This part stiffens one long edge of the middle shelf of a workshop cart, and carries the runners of a sliding bin below.

Requirements, measured from the underside of the shelf pan and its outer long edge:

- The pan is 0.9 mm steel, 676 mm long. Only its outer 20 mm is flat; inside that it dips towards a drain.
- An upright end plate, 1.2 mm thick, closes each end of the shelf. The plates' outer faces are 675.8 apart, and they carry the shelf's bolts.
- Two bin runners cross underneath, 131 either side of mid-length, with their tops 29 below the pan. They are joined to this part.
- Worst load: 260 N at mid-length, from tools and a full bin.
- Cleaner drips on it; it is painted with the shelf.
- 8,000 needed a year.

A load at mid-length between two end plates makes this a beam with a joint along its top and another along its bottom. A channel, open towards the middle of the shelf, gives both: one flange under the pan, one over the runners.

The 29 mm height is the distance from pan to runners. The flanges are 15 mm, which stays inside the pan's flat 20 mm edge and leaves about 12 mm of flat for spot welds beyond the bend.

In 1.21 mm DC01 the section modulus is about 590 mm³, with the round bends counted. The moment is 260 x 673 / 4 = 44 N m, so the stress is about 74 MPa, just over half of the 140 MPa that the softest DC01 stands.

The length is 673.4 mm, so the ends butt against the inner faces of the end plates. It is blanked from coil and bent twice, with no holes, and the same piece serves either edge.

The part in CadQuery (millimetres):

```python
"""Shelf rail, drawn lying on its web.

z = 0 is the shelf's outer long edge, and +z points to the shelf's middle.
+y is up: the pan's underside is at y = 14.5 and the runners' tops at y = -14.5.
"""

import cadquery as cq

GA18 = 1.21
TUBE = 22.225
LEG_X = 355
INNER_X = LEG_X - TUBE / 2
SPACER = 6
RAIL_H, RAIL_FLANGE = 29, 15
SHELF_X = INNER_X - SPACER

width = RAIL_H
height = RAIL_FLANGE
t = GA18
length = 2 * (SHELF_X - GA18)

# the inside radius is one thickness
inside = (
    cq.Workplane("XY", origin=(0, 0, t))
    .box(length, width - 2 * t, height - t, centered=(True, True, False))
    .edges("|X and <Z")
    .fillet(t)
)

result = (
    cq.Workplane("XY")
    .box(length, width, height, centered=(True, True, False))
    .edges("|X and <Z")
    .fillet(2 * t)
    .cut(inside)
)
```
